This hollow shaft takes a motor's torque to a strain wave gear inside a robot joint. Datum: the front face of the front ball bearing; mm, rearward positive.

- Gear's flexible bearing: 30 mean bore, forced to an oval of ±0.2 on the radius, from -18.8 to -12.3.
- Housing seal for a 28 shaft, from -5 to -1.
- Ball bearings, 25 bore × 4, at 0 and 24.
- Rotor hub, 25 bore, between them; a 2 × 2 × 8 key centred at 17.
- An M24 × 0.5 nut clamps both ball bearings' inner rings and the hub from 28.2 with 3.1 to 4.5 kN, its thread engaged from 31.5 to 34.6.
- A seal 24 across and 3 wide sits in the front bore, round a slow tube that is 18 across up to -11 and 16 behind.
- 0.82 N m peak, 3,030 rpm, 64 N of thrust.
- Grease ahead of the datum.
- 1,500 a year.

The cam must run true to the bearings, so I make it in one piece with the shaft and mill it from the ground journals. The oval is 30.41 × 29.61 mm, and a 32 mm collar behind it stops the flexible bearing.

42CrMo4 tube, bought tempered, suits the ground journals and the hardened seal land. The 28 mm land sees 28 mm × π × 50.5 rev/s = 4.4 m/s; a cone down to 26.6 mm leads the lip on, and its end is the front bearing's shoulder.

Only the two bearing seats are 25.01 mm. The rest of the journal is 24.99 mm, so hub and rear bearing slide along it.

The bore is 22.8 mm at the front and narrows to 21 mm ahead of the keyway, which leaves 0.8 mm under the key. At 22.8 mm the keyway would break through. At the thread relief the clamp gives at most 4,500 N/76 mm² = 59 MPa.

The model, in build123d:

```python
"""Motor shaft. Its axis is z, rearward positive; the brief's datum, the front bearing's front face, lies at z = 13.5."""

from math import dist, sqrt
from build123d import *

SNUG = 0.01  # on the diameter: how far the journal is undersize outside the bearing seats
LEAD_IN, EDGE = 0.4, 0.2  # chamfers
CAM_D, CAM_LIFT, CAM_FRONT, CAM_BACK = 30, 0.2, -5.3, 1.2
JOURNAL_D = 25
BEARING_W = 4
FRONT_BEARING_Z = 13.5
REAR_BEARING_Z = 37.5
JOURNAL_PRESS = 0.01
LAND_D = 28
LAND_CONE_D, LAND_CONE = 26.6, 2.2  # the lip's lead-in
BORE_SEAL_D, BORE_SEAL_W = 24, 3
SHAFT_BORE, SHAFT_FRONT_BORE, KEY_WALL_Z = 21, 22.8, 25.5
CAM_STOP_D, CAM_STOP_W, CAM_STOP_ROOT = 32, 1.2, 0.8
STUB_D = 24
STUB_Z = 43.8
SHAFT_END = 48.1
RELIEF_D, RELIEF_W = 23.2, 1.2
KEY_W = 2
KEY_LENGTH = 8
KEY_SUNK = 1.2
STACK_Z = 28
STACK = 7
MOTOR_Z = STACK_Z + STACK / 2
SPRING_Z = REAR_BEARING_Z + BEARING_W
JOURNALS = [(JOURNAL_D + JOURNAL_PRESS, FRONT_BEARING_Z, FRONT_BEARING_Z + BEARING_W), (JOURNAL_D - SNUG, FRONT_BEARING_Z + BEARING_W, REAR_BEARING_Z),
            (JOURNAL_D + JOURNAL_PRESS, REAR_BEARING_Z, SPRING_Z), (JOURNAL_D - SNUG, SPRING_Z, STUB_Z)]
SHAFT_OUTSIDE = [(CAM_STOP_D, CAM_FRONT), (CAM_STOP_D, CAM_BACK + CAM_STOP_W, EDGE), (LAND_D, CAM_BACK + CAM_STOP_W, CAM_STOP_ROOT),
                 (LAND_D, FRONT_BEARING_Z - LAND_CONE), (LAND_CONE_D, FRONT_BEARING_Z),
                 *[(d, z) for d, *ends in JOURNALS for z in ends if z < STUB_Z], (JOURNAL_D - SNUG, STUB_Z, LEAD_IN),
                 (STUB_D, STUB_Z), (STUB_D, SHAFT_END, LEAD_IN)]
SHAFT_INSIDE = [(BORE_SEAL_D, CAM_FRONT, LEAD_IN), (BORE_SEAL_D, CAM_FRONT + BORE_SEAL_W), (SHAFT_FRONT_BORE, CAM_FRONT + BORE_SEAL_W),
                (SHAFT_FRONT_BORE, KEY_WALL_Z - 1), (SHAFT_BORE, KEY_WALL_Z), (SHAFT_BORE, SHAFT_END)]
SHAFT_GROOVE = (RELIEF_D, JOURNAL_D, STUB_Z, RELIEF_W)


def chamfered(corners):
    """A closed half section as (radius, z) points, with its chamfers cut."""
    points, result = [(c[0] / 2, c[1]) for c in corners], []
    for k, corner in enumerate(corners):
        here = points[k]
        if len(corner) == 2:
            result.append(here)
            continue
        for other in (points[k - 1], points[(k + 1) % len(points)]):
            share = corner[2] / dist(here, other)
            result.append(tuple(a + (b - a) * share for a, b in zip(here, other)))
    return result


def half_section(outside, inside=()):
    with BuildSketch(Plane.XZ) as sketch:
        with BuildLine():
            Polyline(*chamfered([*outside, *reversed(inside)]), close=True)
        make_face()
    return sketch.sketch


def band(bore, d, z, width, chamfer=None):
    """Half section of a plain ring."""
    edge = (chamfer,) if chamfer else ()
    return half_section([(d, z, *edge), (d, z + width, *edge)], [(bore, z, *edge), (bore, z + width, *edge)])


def oval(d):
    """The cam's four-arc oval, of mean diameter d."""
    reach = CAM_LIFT / (1 - sqrt(0.5))  # from the axis to each arc's centre
    nose = d / 2 + CAM_LIFT - reach
    x, y = reach + nose * sqrt(0.5), nose * sqrt(0.5)
    with BuildSketch() as sketch:
        with BuildLine():
            for s in (1, -1):
                ThreePointArc((s * x, -s * y), (s * (d / 2 + CAM_LIFT), 0), (s * x, s * y))
                ThreePointArc((s * x, s * y), (0, s * (d / 2 - CAM_LIFT)), (-s * x, s * y))
        make_face()
    return sketch.sketch


KEY_SEAT = Plane((JOURNAL_D / 2 - KEY_SUNK, 0, MOTOR_Z - 1), x_dir=(0, 0, 1), z_dir=(1, 0, 0))

with BuildPart() as part:
    revolve(half_section(SHAFT_OUTSIDE, SHAFT_INSIDE), Axis.Z)
    with BuildSketch(Plane.XY.offset(CAM_FRONT)):
        Circle(CAM_STOP_D)
        add(oval(CAM_D + JOURNAL_PRESS), mode=Mode.SUBTRACT)
    extrude(amount=CAM_BACK - CAM_FRONT, mode=Mode.SUBTRACT)
    chamfer(part.faces().sort_by(Axis.Z)[0].outer_wire().edges(), LEAD_IN)
    revolve(band(*SHAFT_GROOVE), Axis.Z, mode=Mode.SUBTRACT)
    with BuildSketch(KEY_SEAT):
        SlotOverall(KEY_LENGTH, KEY_W)
    extrude(amount=KEY_W, mode=Mode.SUBTRACT)

result = part.part
```
